This pressure shell of a 4-inch butterfly valve for fire mains stands in water for years, often outdoors; 4,000 are needed a year. Couplings grip its ends, 116 mm apart and 114.3 mm across, by grooves 109.6 to 110.1 mm across and 9.5 mm wide, 15.9 mm from each end. Measured from the crossing of pipe and stem axes, bushes 20.05 mm outside sit 49 to 99 mm above and 49 to 64 mm below; beyond them screw a sealing nut and a plug, each M24 × 1.5 with a 28 mm head and a 21.5 × 2 mm O-ring. A rubber-faced disc, 97 mm across and 93 mm over its stem hubs, must be squeezed 0.5 mm all round. The operator sits 130 mm up on four M8 bolts on a 70 mm circle. The shell holds 20.7 bar, 41.4 on test, and takes 7.5 kN from each stem.

Pressure, two side loads and a complicated outline point to ductile iron, sand cast round a bore core. Epoxy 0.12 mm thick covers it inside and out, except in the threads and bush seats, so the seat needs no separate ring. The cuts allow for that coat: the groove is machined to 109.7 mm and finishes at 109.9.

The 101 mm bore narrows to a 96 mm seat with flats 92 mm apart at the stem holes. Both sizes give the disc its 0.5 mm squeeze. The wall under each groove is 4.35 mm, which sees 4.14 × 50.5 / 4.35 = 48 MPa on test.

Each stem hole is 20 mm, stepping down to 18.5 mm beside the waterway, so the bushes are pressed against a shoulder. The neck is an octagon 35 mm across, and 34.5 mm round just under the flange, which leaves at least 5.25 mm of iron outside the M24 thread. The 88 mm flange overhangs the grooves and would foul a lathe tool, so the ends are circle-milled.

The model, in FreeCAD:

```python
"""Body."""

import FreeCAD as App
import Part
from FreeCAD import Vector
from math import cos, pi, radians, sin, tan

COAT = 0.12  # epoxy inside and out, on seat, hub flats and O-ring seats too; only the threads and bush seats are plugged
LENGTH, END_D, GROOVE_D, GROOVE_W, GASKET_SEAT = 116, 114.3, 109.7, 9.5, 15.9  # ends to AWWA C606, 4 inch: coated, the groove is just under its 110.1
BARREL_D, BARREL_END_D, BORE_D, END_CHAMFER = 122, 119, 101, 0.8
BARREL_L = LENGTH - 2 * (GASKET_SEAT + GROOVE_W) - (BARREL_END_D - END_D)
SEAT_D, SEAT_FLATS, SEAT_L, SEAT_RAMP, SEAT_CORNER = 96, 92, 30, 8, 12  # as coated
AXIS_Z, NECK_H, NECK_AF, NECK_D, NECK_ROUND = 95, 130, 35, 34.5, 8
FLANGE_D, FLANGE_T, BOLT_CIRCLE, BOLT_HOLE = 88, 13, 70, 9  # bolt circle to ISO 5211 F07
PADS = [(-1, 91, 15, 17, 4.5), (1, 87, 15, 27, 4.5), (-1, -68, 14, 16, 1.5)]  # for cast marks: side, z, width, height, rise
NAME_PAD = (52, 15, 62, 8)  # length, height, radius of its face, degrees below the axis
STEM_BORE, LAND_BORE, BUSH_FROM = 20, 18.5, 49  # the bushes are pressed against a shoulder beside the waterway
CAP_THREAD, CAP_PITCH, CAP_TAPPED, CAP_DRILLED = 24, 1.5, 26, 28.5
CAP_D = 28
CAP_RECESS = 3.5
CAP_RELIEF = 3
CAP_SEAT_D = 25
LEAD_IN = 0.5

X, Y, Z = Vector(1, 0, 0), Vector(0, 1, 0), Vector(0, 0, 1)


def turned(points):
    """A solid of revolution about z from (radius, z) corners."""
    corners = [Vector(r, 0, z) for r, z in points]
    return Part.Face(Part.makePolygon(corners + corners[:1])).revolve(Vector(), Z, 360)


def drilled(d, depth, point=140):
    """A blind hole from z = 0 downward, with the drill's point."""
    return turned([(0, 0), (0, -depth - d / 2 / tan(radians(point / 2))), (d / 2, -depth), (d / 2, 0)])


def tapped(d, pitch, depth, drill_depth):
    return Part.makeCylinder(d / 2, depth, Vector(0, 0, -depth)).fuse(drilled(d - pitch, drill_depth))


def seal_mouth(d, depth):
    """A bore from z = 0 downward, with a 30 degree lead-in for an O-ring."""
    slope = tan(radians(30))
    return turned([(0, 1), (d / 2 + LEAD_IN + slope, 1), (d / 2, -LEAD_IN / slope), (d / 2, -depth), (0, -depth)])


def rounded_rectangle(width, height, corner, z):
    """A centred rectangular wire with rounded corners, at height z."""
    x, y = width / 2 - corner, height / 2 - corner
    arcs = [
        Part.makeCircle(corner, Vector(cx, cy, z), Z, start, start + 90)
        for cx, cy, start in ((x, y, 0), (-x, y, 90), (-x, -y, 180), (x, -y, 270))
    ]
    edges = []
    for i, arc in enumerate(arcs):
        edges += [Part.makeLine(arcs[i - 1].Vertexes[-1].Point, arc.Vertexes[0].Point), arc]
    return Part.Wire(edges)


def raised_pad(origin, normal, width, height, corner, rise, taper):
    """A rounded rectangular pad with drafted sides."""
    inset = rise * tan(radians(taper))
    base = rounded_rectangle(width, height, corner, 0)
    top = rounded_rectangle(width - 2 * inset, height - 2 * inset, corner - inset, rise)
    pad = Part.makeLoft([base, top], True, False)
    # the width runs along y
    pad.Placement = App.Placement(origin, App.Rotation(Y, normal.cross(Y), normal, "ZXY"))
    return pad


def body_casting(stock=0):
    """The outside of the body, with stock on the faces that are machined."""
    r, y, shoulder = END_D / 2 + stock, LENGTH / 2 + stock, LENGTH / 2 - GASKET_SEAT - GROOVE_W
    start, end = Vector(BARREL_END_D / 2, -BARREL_L / 2, 0), Vector(BARREL_END_D / 2, BARREL_L / 2, 0)
    arc = Part.Arc(start, Vector(BARREL_D / 2, 0, 0), end).toShape()
    lines = Part.makePolygon([
        end,
        Vector(r, shoulder, 0),
        Vector(r, y, 0),
        Vector(0, y, 0),
        Vector(0, -y, 0),
        Vector(r, -y, 0),
        Vector(r, -shoulder, 0),
        start,
    ])
    barrel = Part.Face(Part.Wire([arc] + lines.Edges)).revolve(Vector(), Y, 360)

    neck_r = NECK_AF / 2 / cos(pi / 8)
    corners = [
        Vector(neck_r * cos((i + 0.5) * pi / 4), neck_r * sin((i + 0.5) * pi / 4), -AXIS_Z - stock)
        for i in range(8)
    ]
    neck = Part.Face(Part.makePolygon(corners + corners[:1])).extrude(Vector(0, 0, AXIS_Z + NECK_H))
    neck = neck.makeFillet(2, [e for e in neck.Edges if e.BoundBox.ZLength > 1])

    # the roots of the neck, above and below the barrel
    casting = barrel.fuse(neck)
    roots = [e for e in casting.Edges if BARREL_END_D / 2 - 5 < abs(e.CenterOfMass.z) < BARREL_D / 2]
    casting = casting.makeFillet(3, roots)

    for side, z, width, height, rise in PADS:
        origin = Vector(side * (NECK_AF / 2 - 2), 0, z)
        casting = casting.fuse(raised_pad(origin, Vector(side, 0, 0), width + 1, height + 1, 2.5, rise + 2, 8))
    length, height, radius, drop = NAME_PAD
    out = Vector(-cos(radians(drop)), 0, -sin(radians(drop)))
    face = Part.makeCylinder(radius, BARREL_L, Vector(0, -BARREL_L / 2, 0), Y)
    name_pad = raised_pad(out * (BARREL_D / 2 - 4), out, length + 2, height + 2, 3, 6, 15)
    casting = casting.fuse(name_pad.common(face))
    flange = Part.makeCylinder(FLANGE_D / 2, FLANGE_T + 2 * stock, Vector(0, 0, NECK_H - FLANGE_T - stock))
    return casting.fuse(flange)


def waterway(length=LENGTH):
    """The cored bore, which narrows to the seat land."""
    land, ramp = SEAT_FLATS / 2 - 1.5, SEAT_L / 2 + SEAT_RAMP
    half = [(0, -length / 2), (BORE_D / 2, -length / 2), (BORE_D / 2, -ramp), (land, -SEAT_L / 2 + 2)]
    return turned(half + [(r, -y) for r, y in reversed(half)]).rotated(Vector(), X, 90)


def seat_bore():
    """Round, with a flat about each stem hole for the disc's hubs to seal on."""
    flats = SEAT_FLATS + 2 * COAT
    bore = Part.makeCylinder(SEAT_D / 2 + COAT, LENGTH, Vector(0, -LENGTH / 2, 0), Y)
    bore = bore.common(Part.makeBox(2 * SEAT_D, LENGTH, flats, Vector(-SEAT_D, -LENGTH / 2, -flats / 2)))
    corners = [
        e for e in bore.Edges
        if abs(e.CenterOfMass.z) > SEAT_FLATS / 2 and abs(e.CenterOfMass.y) < 1
    ]
    return bore.makeFillet(SEAT_CORNER, corners)


body = body_casting().cut(waterway()).cut(seat_bore())

r, y = END_D / 2, LENGTH / 2
groove = y - GASKET_SEAT
groove_ring = turned([(GROOVE_D / 2, groove - GROOVE_W), (r + 1, groove - GROOVE_W), (r + 1, groove), (GROOVE_D / 2, groove)])
chamfer_ring = turned([(r + 1, y - 1 - END_CHAMFER), (r + 1, y), (r - END_CHAMFER, y)])
for angle in (90, -90):
    for ring in (groove_ring, chamfer_ring):
        body = body.cut(ring.rotated(Vector(), X, angle))

under = NECK_H - FLANGE_T
body = body.cut(turned([(NECK_D / 2, under - NECK_ROUND), (FLANGE_D / 2, under - NECK_ROUND), (FLANGE_D / 2, under), (NECK_D / 2, under)]))

body = body.cut(Part.makeCylinder(LAND_BORE / 2, 3 * NECK_H, Vector(0, 0, -1.5 * NECK_H)))
for height, angle in ((NECK_H, 0), (AXIS_Z, 180)):
    for tool in (
        Part.makeCylinder(STEM_BORE / 2, height - BUSH_FROM, Vector(0, 0, BUSH_FROM - height)),
        tapped(CAP_THREAD, CAP_PITCH, CAP_TAPPED, CAP_DRILLED),
        Part.makeCylinder(CAP_D / 2 + 0.25, CAP_RECESS, Vector(0, 0, -CAP_RECESS)),
        seal_mouth(CAP_SEAT_D, CAP_RELIEF).translated(Vector(0, 0, -CAP_RECESS)),
    ):
        body = body.cut(tool.translated(Vector(0, 0, height)).rotated(Vector(), X, angle))

for angle in (45, 135, 225, 315):
    x, y = BOLT_CIRCLE / 2 * cos(radians(angle)), BOLT_CIRCLE / 2 * sin(radians(angle))
    body = body.cut(Part.makeCylinder(BOLT_HOLE / 2, FLANGE_T, Vector(x, y, under)))

result = body.removeSplitter()
Part.show(result)
```
